- Lower half of the pod at a quadcopter's arm end.
- Datum: rotor axis, x outward, z = 0 at the arm's axis.
- Tube: 8 mm carbon, not to be drilled, ending at x = -45.
- Controller board: x = -43 to 15.5, up to 20 mm wide, underside at z = -3.6, 1.6 mm holes at (-21, ±7.4) and (13, 0).
- Cover above z = 0: self-tapping screws, 2 mm thick and 8 mm long, 15 mm from the axis at ±60 and ±140 degrees, heads at z = 2.2.
- Collar: 10.6 mm bore, x = -81 to -65, with an M2 set screw above and below at x = -73 that press on the tongues of cover and cup.
- Lamp: 18 mm dish on the axis, 20.6 mm flange inside.
- Leg: against z = -8, screws at (-50.6, ±5.9) that pass on into the cover, 2 mm peg at x = -42.
- Foot loads: 30 N up at x = 9, or 15 N sideways at z = -112.
- 80,000 a year; no slides.

The cup is a keyhole-shaped tub: a round end of 18.5 mm radius for the board, narrowing to a neck round the tube. Ending it at the tube's axis lets the mould open straight and the board drop in from above.

ABS bonds well to the carbon and is tough at 1.2 mm. The neck and its tongue hold the tube over 26 mm of half circumference, so the sideways load, 15 x 112 N mm, shears the glue with 1.3 MPa. The tongue has a radius of 5.25 mm and slips into the collar.

The leg pulls hardest on the floor near the neck. There the cup has a square-edged pad, bosses round the two long screws, a web up to the tube and a rib under the tube's end.

Three posts with small pegs locate the board. The cover's screws have their own bosses: the outer two join the wall, the two toward the neck stand free on the floor. A 4 mm radius rounds the lower edge.

CAD program (CadQuery, mm):

```python
"""Motor cup."""

import math
import cadquery as cq

ROTOR_R = 190
DRAFT = 1.5
PILOT = 1.6
CLEAR = 2.2
BOSS_D = 4.6
SCREW_L = 8
PILOT_SPARE = 0.6
TUBE_D = 8
TUBE_L = 125
TUBE_START = 20
BOND_PLAY = 0.1
CUP_R, CUP_DEPTH, CUP_EDGE, POD_HALF, POD_WAIST, POD_END, POD_WALL = 18.5, 8, 4, 8.8, -30, -54, 1.2
NECK_R = 6.2
NECK_FLARE = (-58, 7.4)
NECK_END = -65
TUBE_END = TUBE_START + TUBE_L - ROTOR_R
CUP_SCREW_R = 15
CUP_SCREW_ANGLES = (60, 140, -140, -60)
CUP_SCREW_Z = 2.2
LEG_SCREWS = [(-50.6, side * 5.9) for side in (-1, 1)]
LEG_PAD, LEG_PEG_X, LEG_PEG_D = (-36.5, 9.3), -42, 2  # peg
ESC_Z, ESC_T, ESC_HOLE, ESC_POSTS, ESC_POST_D = -3.6, 1, 1.6, [(-21, -7.4), (-21, 7.4), (13, 0)], 3
SLEEVE_L = 16
CHAMFER = 0.3
TONGUE_L, TONGUE_R = 14, 5.25  # the sleeve's screws press the tongues of cup and cover onto the tube
LAMP_D = 18


def slope(degrees):
    return math.tan(math.radians(degrees))


def polar(radius, degrees):
    """The point at that radius and angle."""
    return radius * math.cos(math.radians(degrees)), radius * math.sin(math.radians(degrees))


CUP_SCREWS = [polar(CUP_SCREW_R, a) for a in CUP_SCREW_ANGLES]


def posts(spots, d, z0, z1, draft=0.0):
    """Bosses, pegs or holes of diameter d at z0, which narrow toward z1 by the draft."""
    high, start, way = abs(z1 - z0), cq.Vector(0, 0, 0), cq.Vector(0, 0, z1 - z0)
    if draft:
        post = cq.Solid.makeCone(d / 2, d / 2 - high * slope(draft), high, start, way)
    else:
        post = cq.Solid.makeCylinder(d / 2, high, start, way)
    return cq.Workplane("XY", origin=(0, 0, z0)).pushPoints(spots).eachpoint(lambda loc: post.moved(loc), True)


def block(x0, x1, half, z0, z1, draft=DRAFT):
    """A box from x0 to x1 and half to each side at z0, which narrows toward z1 by the draft."""
    way, high, long = math.copysign(1, z1 - z0), abs(z1 - z0), x1 - x0
    lean = high * slope(draft)
    plane = cq.Plane(((x0 + x1) / 2, 0, z0), (1, 0, 0), (0, -way, 0))
    return cq.Workplane(plane).wedge(
        long, high, 2 * half, lean, lean, long - lean, 2 * half - lean, centered=(True, False, True)
    )


def rod(d, x0, x1):
    return cq.Workplane("YZ", origin=(x0, 0, 0)).circle(d / 2).extrude(x1 - x0)


def pod_outline(inset, end, z):
    """A keyhole: the round cup, flanks that run in to the waist, and a straight tail to end."""
    radius, half = CUP_R - inset, POD_HALF - inset
    turn = math.degrees(math.atan2(POD_HALF, POD_WAIST) - math.acos(CUP_R / math.hypot(POD_WAIST, POD_HALF)))
    x, y = polar(radius, turn)
    waist = x - (y - half) * slope(180 - turn)
    return (
        cq.Workplane("XY", origin=(0, 0, z))
        .moveTo(x, -y)
        .threePointArc((radius, 0), (x, y))
        .lineTo(waist, half)
        .lineTo(end, half)
        .lineTo(end, -half)
        .lineTo(waist, -half)
        .close()
        .val()
    )


def neck(z, way):
    """Half of the pod's round neck and of the tongue in the sleeve, from the parting at z."""
    tip = NECK_END - TONGUE_L
    return (
        cq.Workplane("XY")
        .polyline([
            (tip, 0), (POD_END + 2, 0), (POD_END + 2, NECK_FLARE[1]), (POD_END, NECK_FLARE[1]),
            (NECK_FLARE[0], NECK_R), (NECK_END, NECK_R), (NECK_END, TONGUE_R),
            (tip + 2 * CHAMFER, TONGUE_R), (tip, TONGUE_R - CHAMFER),
        ])
        .close()
        .revolve(360, (0, 0, 0), (1, 0, 0))
        .intersect(block(tip, 0, CUP_R, z, way * CUP_R, 1))
    )


def pod_seat(play=0.0):
    return rod(TUBE_D + play, NECK_END - SLEEVE_L, TUBE_END + 1)


def saddle(z):
    """A rib under the tube's end and the bosses of the clamp screws, from the parting to the wall at z"""
    rib = block(TUBE_END - POD_WALL - 0.2, TUBE_END - 0.2, CUP_R, 0, z, -0.5)
    return rib.union(posts(LEG_SCREWS, BOSS_D, 0, z, -0.5))


def tub(inset, end):
    depth = CUP_DEPTH - inset
    lean = depth * slope(DRAFT)
    body = cq.Solid.makeLoft([pod_outline(inset, end, 0), pod_outline(inset + lean, end + lean, -depth)])
    return cq.Workplane(obj=body).faces("<Z").edges("not <X").fillet(CUP_EDGE - inset)


def cup_room():
    """The hollow for the speed controller, with the seat in which the tube is bonded"""
    return (
        tub(POD_WALL, POD_END + POD_WALL)
        .cut(saddle(-CUP_DEPTH))
        .cut(block(POD_END, TUBE_END - 1, POD_WALL / 2, -1, -CUP_DEPTH, -0.5))  # a web from the leg's head to the tube
        .cut(posts(CUP_SCREWS, BOSS_D + 0.4, 0, -CUP_DEPTH, -1))
        .cut(posts(ESC_POSTS, ESC_POST_D, ESC_Z, -CUP_DEPTH, -1))
        .cut(posts(ESC_POSTS, ESC_HOLE - 0.2, ESC_Z, ESC_Z + ESC_T - 0.1))
        .union(pod_seat(BOND_PLAY))
        .union(posts(CUP_SCREWS, PILOT + 0.1, 0, CUP_SCREW_Z - SCREW_L - PILOT_SPARE, 0.6))
    )


cup = (
    tub(0, POD_END)
    .union(neck(0, -1))
    .union(block(POD_END - 0.4, LEG_PAD[0], LEG_PAD[1], 0, -CUP_DEPTH))
    .cut(cup_room())
    .cut(posts(LEG_SCREWS, CLEAR, 0, -CUP_DEPTH, -0.6))
    .cut(posts([(LEG_PEG_X, 0)], LEG_PEG_D + 0.15, -CUP_DEPTH, -CUP_DEPTH + POD_WALL))
    .cut(posts([(0, 0)], LAMP_D + BOND_PLAY, -CUP_DEPTH, -CUP_DEPTH + POD_WALL))
)

result = cup
```
